This shaft carries one drive wheel of a small robot and takes its torque from a coupling. Measure along the axis from the inner face of the inner bearing, outward positive, in mm.

- Coupling: 8 bore, from -15.5 to -3; the motor's shaft ends at -17.
- Bearings: 8 x 16 x 5, at 0 to 5 and 15 to 20, with a 10 long spacer between the inner rings. The inner rings are 10.6 across.
- Housing bore beside the inner bearing: 14.
- A fixed cover with an 11 bore spans 20 to 22.5.
- Wheel hub: 8 bore, from 24 to 43, with an M4 set screw at 29. A washer and an M4 screw close its outer end.

The wheel's middle plane is at 30. Loads there: 151 N across the shaft and 1.1 N m; or, sliding sideways, 76 N across and 76 N along at 43 radius. The shaft must hold the inner rings together. Indoors; 60 a year.

Bearings and hub set a diameter of 8 mm. The wheel acts 12.5 mm outside the outer bearing's middle, so the sideways slide bends the axle most: 76 x (43 + 12.5) / 50.3 = 84 MPa. The torque shears it by at most 1,100 / 42.4 = 26 MPa, in the circlip's groove. Stainless 303 carries that easily, turns well and needs no coating on its fits.

The axle is 57 mm long and starts at -15, which puts 12 mm in the coupling. A 10.4 mm collar from 20 to 24 locates the outer bearing and gives the hub a face to sit against; it passes the cover with 0.3 mm all round. A groove 6 mm in diameter, just inside the inner bearing, takes a circlip that closes the stack.

The bearing length is ground for a light press. The hub end is 7.97 mm, so the hub slides on. A milled flat 7 mm long, 3.3 mm from the axis, takes the set screw, and an M4 thread 10 mm deep takes the end screw.

CAD program (OpenSCAD, mm):

```openscad
// Stub axle. Along z, from the end in the coupling.

$fn = 96;

M4 = 4;
LEAD_IN = 0.5;
TRACK = 300;
WEB_AT = 10;
HUB_BOSS_L = 10;
HUB_FLANGE_T = 6;
HUB_PILOT_L = 3;
HUB_L = HUB_BOSS_L + HUB_FLANGE_T + HUB_PILOT_L;
HUB_X = TRACK / 2 + WEB_AT - HUB_FLANGE_T - HUB_BOSS_L;
SET_SCREW_AT = HUB_BOSS_L / 2;
BEARING_BORE = 8;
BEARING_W = 5;
BEARING_PITCH = 15;
SEAT_X = 120;
NOSE_X = SEAT_X + BEARING_PITCH + BEARING_W;
AXLE_X = 105;
COLLAR_D = 10.4;
AXLE_END_D = BEARING_BORE - 0.03;
AXLE_END = HUB_X + HUB_L - 1;
CLIP_GROOVE_D = 6;
CLIP_GROOVE_W = 0.75;
AXLE_FLAT = 3.3;
AXLE_FLAT_L = 7;
AXLE_THREAD = 10;
eps = 0.01;

r = BEARING_BORE / 2;
c = LEAD_IN;
seat = SEAT_X - AXLE_X;
collar = NOSE_X - AXLE_X;
hub = HUB_X - AXLE_X;
end = AXLE_END - AXLE_X;

// Radius and height of a piece that is turned about z.
module half_section() {
    polygon([
        [0, 0], [r - c, 0], [r, c],
        [r, seat - CLIP_GROOVE_W],
        [CLIP_GROOVE_D / 2, seat - CLIP_GROOVE_W],
        [CLIP_GROOVE_D / 2, seat],
        [r, seat], [r, collar],
        [COLLAR_D / 2, collar], [COLLAR_D / 2, hub],
        [AXLE_END_D / 2, hub], [AXLE_END_D / 2, end - c],
        [AXLE_END_D / 2 - c, end], [0, end]
    ]);
}

module axle() {
    difference() {
        rotate_extrude() half_section();

        // flat for the hub's set screw
        translate([AXLE_FLAT, -BEARING_BORE / 2, hub + SET_SCREW_AT - AXLE_FLAT_L / 2])
            cube([r, BEARING_BORE, AXLE_FLAT_L]);

        translate([0, 0, end - AXLE_THREAD])
            cylinder(d = M4, h = AXLE_THREAD + eps);
    }
}

axle();
```
